- Hangs one wheel's gearmotor under a small robot's base plate. Four corners, two of them mirror images; 400 brackets a year.
- Datum: middle of the gearbox's outer face; x toward the output, y up.
- Gearbox: 65 x 37 mm, 12 thick, corners R9.5; M3 threads at (±26, ±13.5). The output is at x = 19.5, with a pilot 14.8 mm across and 2 high.
- Motor can, 33 mm across, behind the gearbox at x = -14.5.
- Base plate: underside at y = 25.25. M3 threads at x = 10 and 26, 20 and 33 mm behind the face. Screws go in from below.
- The wheel's coupling turns 3.2 mm outside the face.
- Load: a quarter of 2.6 kg, 22 mm outside the face, and up to 0.9 N m of wheel torque.
- Indoors, hand assembly.

I want one part for all four corners, so that there are no left and right brackets to mix up. An L of sheet does it if its holes are symmetrical. The upright has two 15 mm holes at ±19.5 mm, and the output uses whichever fits its corner. The flange has eight screw holes, of which the four on the output's side are used. That side is also the one where the motor can doesn't block the key from below.

The sheet is 2.5 mm aluminium 5052-H32, laser-cut and bent once at an inside radius of 2.5 mm, which this soft grade takes well. It just covers the 2 mm pilot and leaves 0.7 mm to the coupling. The wheel's 6.4 N bends the upright with only about 2 MPa, so strength doesn't decide the thickness.

The lower corners follow the gearbox's R9.5, so the sheet doesn't stick out past it there. The flange is 41.5 mm deep, enough to carry both rows of screws.

The part in CadQuery (millimetres):

```python
"""Motor bracket. The origin is the middle of the gearbox's outer face; z points to the wheel, y is up."""

import cadquery as cq

M3_CLEAR = 3.4
WHEEL_D = 67.5
WHEELBASE = 116
AXLE_Z = WHEEL_D / 2
GEARBOX_L = 65
GEARBOX_H = 37
GEARBOX_R = 9.5
GEARBOX_X = 38.5
OUTPUT_X = WHEELBASE / 2 - GEARBOX_X
MOTOR_HOLES = (52, 27)
BRACKET_T, BRACKET_BEND, BRACKET_HOLE = 2.5, 2.5, 15
FLANGE_W, FLANGE_R = 41.5, 3
FLANGE_HOLES_X, FLANGE_HOLES_Y = (10, 26), (20, 33)  # from the gearbox's middle and face; either end of the flange may be used
BASE_Z = 59


top, outer = BASE_Z - AXLE_Z, BRACKET_BEND + BRACKET_T
bracket = (
    cq.Workplane("YZ")
    .polyline([
        (-GEARBOX_H / 2, 0),
        (top - BRACKET_T, 0),
        (top - BRACKET_T, BRACKET_T - FLANGE_W),
        (top, BRACKET_T - FLANGE_W),
        (top, BRACKET_T),
        (-GEARBOX_H / 2, BRACKET_T),
    ])
    .close()
    .extrude(GEARBOX_L / 2, both=True)
    .edges(cq.selectors.NearestToPointSelector((0, top, BRACKET_T)))
    .fillet(outer)
    .edges(cq.selectors.NearestToPointSelector((0, top - BRACKET_T, 0)))
    .fillet(BRACKET_BEND)
)
bracket = bracket.faces("<Y").edges("|Z").fillet(GEARBOX_R)
bracket = bracket.faces("<Z").edges("|Y").fillet(FLANGE_R)

bracket = (
    bracket.copyWorkplane(cq.Workplane("XY"))
    .pushPoints([(OUTPUT_X, 0), (-OUTPUT_X, 0)])
    .circle(BRACKET_HOLE / 2)
    .cutBlind(BRACKET_T)
)
bracket = (
    bracket.copyWorkplane(cq.Workplane("XY"))
    .rarray(*MOTOR_HOLES, 2, 2)
    .circle(M3_CLEAR / 2)
    .cutBlind(BRACKET_T)
)
bracket = (
    bracket.copyWorkplane(cq.Workplane("XZ", origin=(0, top, 0)))
    .pushPoints([(side * x, -y) for side in (1, -1) for x in FLANGE_HOLES_X for y in FLANGE_HOLES_Y])
    .circle(M3_CLEAR / 2)
    .cutBlind(BRACKET_T)
)

result = bracket
```
